This part joins a dispensing head's upright guides and ball nut to the tool plate in front. 60 a year.

Datum: screw axis, at the height of the lower carriages' middle; sizes in mm.
- Four carriages at ±48 across, heights 0 and 40, 27 wide. Their faces are 5 behind the axis; M3 threads 20 across by 15 up, 4 deep. The left pair needs a side stop.
- Nut bracket: face 32 ahead, M5 threads at ±16, height -7.
- Tool plate: back 56 ahead, M4 screws at ±83.5, heights 16 and 70.
- Sensor flag: right side face, 63 from the axis; M3 at heights 13 and 27, 8 ahead.
- A fixed cover surrounds it: front 47.5 ahead, sides at ±73. Slots in the sides, 30.5 to 43.5 ahead, are open below and let it out up to height 83, measured at the top of the stroke.
- At the top of its 100 stroke it passes a housing 64 wide that reaches 30 ahead.
- Payload 10 kg, 103 ahead of the axis.

The fixed housing decides the shape: the slide has to straddle it. I mill a channel from a 6061-T6 block. Two legs stand on the carriages, 66 mm apart inside, so they pass the housing with 1 mm on each side. A front plate 10 mm thick joins them and clears it by 2 mm.

The plate runs out through the cover's slots as wings, ±90 mm wide and 72 mm high, with 1.5 mm of play before and behind. Ears 14 mm high on the wings carry the tool plate past the cover's front.

The nut holds the weight up on the screw axis, so the payload's moment on the carriages is 98 N x 0.103 m = 10.1 N m. Over 40 mm of height that is 252 N per pair, so the legs are ample. A lip 2 mm deep on the left leg locates that pair; the right pair follows its rail.

The M3 heads are sunk 20 mm, so 30 mm screws reach 3 mm into the carriages. The bracket's M5 heads lie below the face, clear of the cover.

The model, in FreeCAD:

```python
"""Z slide. X points up, Y to the left and Z ahead; the brief's datum lies on the screw axis at X = -51."""

import math

import FreeCAD as App
import Part
from FreeCAD import Vector

PITCH = {3: 0.5, 4: 0.7, 5: 0.8, 6: 1, 8: 1.25, 12: 1.75, 16: 2, 20: 2.5}
TAP_DRILL = {3: 2.5, 4: 3.3, 5: 4.2, 6: 5, 8: 6.8, 16: 14, 20: 17.5}
CLEAR = {3: 3.4, 4: 4.5, 5: 5.5, 6: 6.6, 8: 9, 12: 13.5}
SPOTFACE = {3: 6.5, 4: 8, 5: 10, 6: 11}


class Guide:
    """A profile rail and its blocks (ISO 12090), and where they lie in a stage."""

    def __init__(self, top, block, fix, spread, blocks):
        self.top = top
        self.block = block  # length, steel length, width, height above the seat
        self.fix = fix
        self.spread = spread
        self.blocks = blocks


class Stage:
    """A ball screw drive. X runs along the screw toward the motor, from the fixed bearing's face; Z points away from the bed."""

    def __init__(self, rise, nut_at, guide):
        self.rise = rise  # of the screw over the bed
        self.nut_at = nut_at
        self.guide = guide


Z_STAGE = Stage(18, -69, Guide(13, (34.7, 21.7, 27, 3), (15, 20), 48, (-51, -11)))
BLOCK_GRIP = {"X": 7, "Y": 21, "Z": 27}  # under the heads of the blocks' screws
SENSOR = (24, 8, 8)
Z_BRACKET = (22, 22, 16, 32)
Z_LIP = (4.5, 2)
Z_SLIDE, WING, WING_U, EAR, SLIDE_W = (-69, 28, 63), 90, -44, (13, 14), (32, 42)
TOOL_FIX = (83.5, (19, -35))
DOWN = Vector(0, 0, -1)
BACK = Vector(0, 1, 0)
BOTH = (-1, 1)


def corners(a, b, middle=(0, 0)):
    return [(middle[0] + i * a / 2, middle[1] + j * b / 2) for i in BOTH for j in BOTH]


def block(x, y, z):
    return Part.makeBox(*(abs(b - a) for a, b in (x, y, z)), Vector(min(x), min(y), min(z)))


def drill(d, points, way, depth):
    return [Part.makeCylinder(d / 2, depth, p, way) for p in points]


def tap(d, points, way, depth):
    """A blind thread, and the tap drill's run beyond it."""
    return drill(d, points, way, depth) + drill(TAP_DRILL[d], points, way, depth + math.ceil(3 * PITCH[d]))


def counterbore(d, points, way, through, grip):
    """For a socket screw whose head bears `grip` above the far face."""
    return drill(CLEAR[d], points, way, through) + drill(SPOTFACE[d], points, way, through - grip)


def on_face(points, z=0):
    return [Vector(x, y, z) for x, y in points]


def block_screws(s):
    return [p for u in s.guide.blocks for side in BOTH for p in corners(*s.guide.fix, (u, side * s.guide.spread))]


FLAG_FIX = 14
FLAG_EDGE = 5.5
FLAG_H = 22
Z_BED = -Z_STAGE.rise
Z_FLAG_U = -31
EAR_TOP = SLIDE_W[1] + EAR[1]
TOOL_SCREWS = [(u, side * TOOL_FIX[0]) for u in TOOL_FIX[1] for side in BOTH]
Z_BRACKET_U = Z_STAGE.nut_at + Z_BRACKET[0] / 2
Z_FLAG_W = Z_BED + SENSOR[2] + 1.5

low, top, half = Z_SLIDE
g = Z_STAGE.guide
pad, datum = Z_BED + g.top, g.spread + g.block[2] / 2
halves = (-half, datum + Z_LIP[0])
right, left = ([(low, v), (WING_U, v), (WING_U, side * WING), (top, side * WING)] for side, v in zip(BOTH, halves))

points = on_face([*left, *right[::-1]], SLIDE_W[0])
plate = Part.Face(Part.makePolygon(points + points[:1])).extrude(Vector(0, 0, SLIDE_W[1] - SLIDE_W[0]))
roots = on_face([(WING_U, v) for v in halves], sum(SLIDE_W) / 2)
plate = plate.makeFillet(9, [e for e in plate.Edges if any((e.CenterOfMass - p).Length < 1e-3 for p in roots)])

blocks = []
for side, v in zip(BOTH, halves):
    blocks.append(block((low, top), (v, side * (2 * g.spread - half)), (pad, SLIDE_W[0])))
    blocks.append(block((WING_U, top), (side * WING, side * (WING - EAR[0])), (SLIDE_W[1], EAR_TOP)))
blocks.append(block((low, top), (datum, halves[1]), (pad - Z_LIP[1], pad)))  # the left blocks lie against it
slide = plate.multiFuse(blocks).removeSplitter()

holes = counterbore(3, on_face(block_screws(Z_STAGE), SLIDE_W[1]), DOWN, SLIDE_W[1] - pad, BLOCK_GRIP["Z"])
holes += counterbore(5, [Vector(Z_BRACKET_U, side * Z_BRACKET[2], SLIDE_W[1]) for side in BOTH], DOWN, SLIDE_W[1] - SLIDE_W[0], 4)
holes += tap(4, on_face(TOOL_SCREWS, EAR_TOP), DOWN, 11)
holes += tap(3, [Vector(Z_FLAG_U + side * FLAG_FIX / 2, -half, Z_FLAG_W + FLAG_H - FLAG_EDGE) for side in BOTH], BACK, 7)

result = slide.cut(holes).removeSplitter()
Part.show(result)
```
